Background: a robot's mast camera tilts 90 degrees each way on a hollow servo, and its wires enter the camera's housing along the tilt axis.

The part must:

- sit in a 14 mm hole through the housing's 5 mm floor, on the tilt axis, and turn with the housing;
- hold a bundle of thin wires, 3.3 mm across, in the middle of that hole without chafing it;
- go on after the harness has been threaded, as the plugs are already fitted;
- help to keep rain and dust out of the housing;
- stay put and stay soft from -20 to 60 °C.

The wires' own weight is the only load. One per robot, 40 a year.

A soft disc does all of this without a fastener. I cut it from 6 mm EPDM sheet, which stays flexible in the cold and stands weather. At 14.6 mm across it is 0.6 mm larger than its hole, so it holds by its own squeeze. The sheet is 1 mm thicker than the floor, so the whole edge of the hole is used.

The hole in the middle is 3.1 mm, slightly under the bundle, so it grips the wires on the axis. There the tilt only twists them and doesn't drag them round the edge.

A slit 0.8 mm wide runs from the hole to the rim. The disc is opened, laid round the finished harness and pushed in. The slit would leak, so it is filled with silicone afterwards.

CAD program (CadQuery, mm):

```python
"""Tilt cable guide."""

import cadquery as cq

GUIDE_T = 6
SERVO_BORE = 14

bore = SERVO_BORE
bundle = 3.1

guide = (
    cq.Workplane("XY")
    .circle((bore + 0.6) / 2)
    .circle(bundle / 2)
    .extrude(GUIDE_T / 2, both=True)
    .cut(cq.Workplane("XY").box(bore, 0.8, GUIDE_T, centered=(False, True, True)))
)

result = guide
```
